- Lower half of a split clamp round an underwater vehicle's pressure tube. Datum: hull axis and the clamp's mid-width; angles from the keel.
- Tube: 270 mm outside. Skin: 147 mm inside radius.
- Upper half: ends 2 mm above the axis. Its four M4 screws stand at ±14.5 mm along and ±140.5 mm across, reach 12 mm below the axis and pull 2.1 kN a side.
- The tube's girth shrinks 0.5 mm at 300 m; the halves must never meet.
- Keel line: an M8 dog-point screw at mid-width enters a tube dimple. Two M6 studs at ±12 mm along carry up to 5 kg and must not reach the tube.
- Two optional M8 bolts: ±25°, 12 mm aft.
- Two leads in 9 mm sleeves pass at ±70°, centred at 142.5 mm radius.
- Lifting load 1.2 kN; seawater; 60 a year.

The space between tube and skin is 12 mm, so I roll 40 x 12 flat bar in 6061-T6 to fill it, then mill and drill. Rolling wastes far less metal than cutting half rings from plate. The ends stop 2 mm below the axis. That leaves 4 mm to the upper half, so the clamp can follow the shrinking tube.

The 9 mm lead notches leave only 3 mm of metal. Direct tension there is 2,100 / (40 × 3) = 18 MPa. The screws pull straight up and the notches lie 20° below the axis, so the pull passes 140.5 − 136.5 × cos 20° = 12.2 mm outside the middle of that section. With the ends free, this would add 2,100 × 12.2 / 60 = 430 MPa in bending, far past the alloy's yield of about 240 MPa. The notch holds only because the ends bend inward and the tube stops them. Each end must therefore lie within 0.3 mm of the tube before the screws are tightened, which a feeler gauge shows. The thin part bends like a strip 3 mm thick and 5 mm long, 45 mm from the end, so closing 0.3 mm adds 69,000 × 1.5 × 0.3 / (45 × 5) = 138 MPa. The total is then 156 MPa, below yield.

The stud threads are blind. Their drill points stop 11 mm deep, so 1 mm remains and no stud can be run against the tube. The M8 hole on the keel line goes right through, as the dog point must. The two at ±25° go through as well, so their bolts must reach no more than 11 mm into the frame, or they could press on the tube.

The part in CadQuery (millimetres):

```python
"""Lower frame. x runs forward and z up from the hull axis; angles count from the top, so the keel is at 180."""

from math import asin, cos, degrees, radians, sin
import cadquery as cq

HULL_R, SKIN = 150, 3
SKIN_R = HULL_R - SKIN
TUBE_R = 135
NOTCH_A = (0, 110, -110)
FRAME_W = 40
FRAME_GAP = 4
FRAME_SKID_X = -12
FRAME_SKID_A = 155
CLAMP_X = 14.5
CLAMP_Y = 140.5
CABLE_NOTCH_W, CABLE_NOTCH_R = 9, 138
KEEL_STUD_X = 12
KEEL_STUD_SEAT = 7
PITCH = {3: 0.5, 4: 0.7, 5: 0.8, 6: 1, 8: 1.25, 10: 1.5, 12: 1, 14: 1.5, 16: 1.5, 24: 1.5}
TAP_DRILL = {3: 2.5, 4: 3.3, 5: 4.2, 6: 5, 8: 6.8, 10: 8.5, 14: 12.5, 16: 14.5, 24: 22.5}
POINT = 0.3  # of a 118 degree drill, in diameters
X = cq.Vector(1, 0, 0)
Z = cq.Vector(0, 0, 1)
BOTH = (1, -1)
CORNERS = [(1, 1), (-1, 1), (-1, -1), (1, -1)]


def round_hull(x, r, angle):
    return cq.Vector(x, r * sin(radians(angle)), r * cos(radians(angle)))


def inward(angle):
    return round_hull(0, -1, angle)


def tapped(at, along, m, length):
    """A thread of that length, with room for the tap's lead under it."""
    d, depth = TAP_DRILL[m], length + 2 * PITCH[m]
    outline = [(0, -1.5), (m / 2, -1.5), (m / 2, length), (d / 2, length), (d / 2, depth), (0, depth + POINT * d)]
    plane = cq.Plane(origin=at, xDir=X, normal=X.cross(along))
    return cq.Workplane(plane).polyline(outline).close().revolve(360, (0, 0, 0), (0, 1, 0))


FRAME_R = (TUBE_R + SKIN_R) / 2
FRAME_END_A = 90 - degrees(asin(FRAME_GAP / 2 / FRAME_R))


def frame_band():
    """Half a band of flat bar, below the axis."""

    def point(r, angle):
        p = round_hull(0, r, angle)
        return p.y, p.z

    start, end = 180 - FRAME_END_A, 180 + FRAME_END_A
    return (
        cq.Workplane("YZ")
        .workplane(offset=-FRAME_W / 2)
        .moveTo(*point(SKIN_R, start))
        .threePointArc((0, -SKIN_R), point(SKIN_R, end))
        .lineTo(*point(TUBE_R, end))
        .threePointArc((0, -TUBE_R), point(TUBE_R, start))
        .close()
        .extrude(FRAME_W)
    )


def lower_frame_holes():
    belly = [tapped(round_hull(FRAME_SKID_X, SKIN_R, s * FRAME_SKID_A), inward(s * FRAME_SKID_A), 8, 15) for s in BOTH]
    clamp = [tapped((sx * CLAMP_X, sy * CLAMP_Y, -FRAME_GAP / 2), -Z, 4, 12) for sx, sy in CORNERS]
    return [*belly, *clamp, tapped((0, 0, -SKIN_R), Z, 8, 15), *keel_stud_holes()]


def keel_stud_holes():
    """Blind, so that no stud can be run in against the tube."""
    return [tapped((s * KEEL_STUD_X, 0, -SKIN_R), Z, 6, KEEL_STUD_SEAT + 0.5) for s in BOTH]


def frame_notch(angle):
    """A way for cables."""
    centre = round_hull(0, CABLE_NOTCH_R + 12, angle)
    return (
        cq.Workplane("YZ")
        .workplane(offset=-FRAME_W / 2)
        .center(centre.y, centre.z)
        .slot2D(24, CABLE_NOTCH_W, 90 - angle)
        .extrude(FRAME_W)
    )


def make_lower_frame():
    frame = frame_band()
    for a in NOTCH_A[1:]:
        frame = frame.cut(frame_notch(a))
    for hole in lower_frame_holes():
        frame = frame.cut(hole)
    return frame


result = make_lower_frame()
```
